Anglers open a drone's battery lid with wet, cold fingers, and no tool may be needed. Four of these screws hold the lid down.

- The lid is 2 mm thick at the screw, with a 3.4 mm hole.
- Directly below it is an M3 insert, 5 mm long, in a blind hole 6.5 mm deep.
- The screw stands in a hollow that leaves 13 mm of room round its axis.
- Pull: up to 70 N, from the lid's seal. The lid is plastic, so the pressure under the head should stay below 5 MPa.
- It lives in sea water and sand.
- 12,000 a year.

At a friction of 0.2, a pull of 70 N takes about 27 N mm in the M3 thread and 0.2 x 70 x 3.1 = 43 N mm under the wide collar, whose mean radius is 3.1 mm: 70 N mm in all. On a flat wing 12.5 mm wide the fingertips press some 8 mm apart, so each gives about 9 N, which cold fingers can manage. The wing is 14 mm high and 2 mm thick, with an eye of 5.4 mm, and turns freely in the hollow.

Under it, a 9 mm collar bears on about 54 mm² of lid, or 1.3 MPa. The shank is 7 mm long: 2 mm for the lid and 5 mm for the full insert, and it ends 1.5 mm above the bottom of the hole.

The wing, eye and collar would take several milling cuts from bar. At 12,000 a year, metal injection moulding forms them together in stainless steel 316, parted in the plane of the wing. The thread is cut after sintering, since shrinkage would spoil a moulded M3.

CAD program (CadQuery, mm):

```python
"""Thumbscrew."""

import cadquery as cq

THUMB_COLLAR = 9
THUMB_COLLAR_H = 2.2
THUMB_NECK = 6
THUMB_W = 12.5
THUMB_H = 14
THUMB_T = 2
THUMB_L = 7
THUMB_EYE = 5.4
THUMB_EYE_Z = 8.8


def profile(*points):
    """A half section in the XZ plane, from (radius, height) points."""
    return cq.Workplane("XZ").polyline(points).close()


loop = (
    cq.Workplane("XZ")
    .moveTo(-THUMB_NECK / 2, 1)
    .lineTo(THUMB_NECK / 2, 1)
    .lineTo(THUMB_W / 2, THUMB_H - 1.8)
    .threePointArc((0, THUMB_H), (-THUMB_W / 2, THUMB_H - 1.8))
    .close()
    .extrude(THUMB_T / 2, both=True)
    .edges("|Y")
    .edges(">Z")
    .fillet(1)
    .faces("<Y")
    .workplane(origin=(0, 0, THUMB_EYE_Z))
    .hole(THUMB_EYE)
)

screw = loop.union(
    profile(
        (0, -THUMB_L),
        (1.15, -THUMB_L),
        (1.5, 0.35 - THUMB_L),
        (1.5, 0),
        (THUMB_COLLAR / 2, 0),
        (THUMB_COLLAR / 2, THUMB_COLLAR_H - 0.9),
        (THUMB_NECK / 2, THUMB_COLLAR_H),
        (0, THUMB_COLLAR_H + 0.1),
    ).revolve(360, (0, 0, 0), (0, 1, 0))
)

result = screw
```
